Rubber lips, 1 mm thick, close a 386 mm long slot in the 2 mm floor of a scanner, and their inner edge has to be clamped up against the floor's underside. M4 x 8 screws come down through the floor at 33, 241 and 380 mm from the slot's front end, on a line 11 mm inward of the slot's edge; the rubber reaches 6.5 mm further inward than that line. Screw heads on a moving runner pass 7 mm below the rubber. The strip's space is dry and out of sight, and 80 are needed a year.

The clamp must hold three screws from below, where no spanner reaches, so it carries the threads itself. I cut it from 4 mm steel by laser and tap it. Four millimetres give an M4 nearly six turns, where 2 mm would give fewer than three. It leaves 3 mm above the passing screw heads.

The strip is 14 mm wide and centred on the screws. It reaches over the rubber's inner edge, and stops 4 mm short of the slot so that the lip can still bend. It runs 12 mm past the first and last screw, 371 mm in all. Zinc plating is enough in a dry space.

CAD program (OpenSCAD, mm):

```openscad
// Y seal strip. X runs back along the slot, whose front end is at X = 20 and whose inner edge is at Y = 63.5; Z = 0 is the middle of the strip's thickness.

$fn = 96;

STRIP_W = 14;
STRIP_T = 4;
COVER_INNER_V = 52.5;
cover_screws = [53, 261, 400];


// Holes through a sheet at or just behind the points.
module pierce(points, d, reach = 8) {
    for (p = points)
        translate(p)
            cylinder(d = d, h = 2 * reach, center = true);
}

module seal_strip() {
    difference() {
        translate([min(cover_screws) - 12, COVER_INNER_V - STRIP_W / 2, -STRIP_T / 2])
            cube([max(cover_screws) - min(cover_screws) + 24, STRIP_W, STRIP_T]);
        pierce([for (x = cover_screws) [x, COVER_INNER_V, 0]], 4);
    }
}

seal_strip();
```
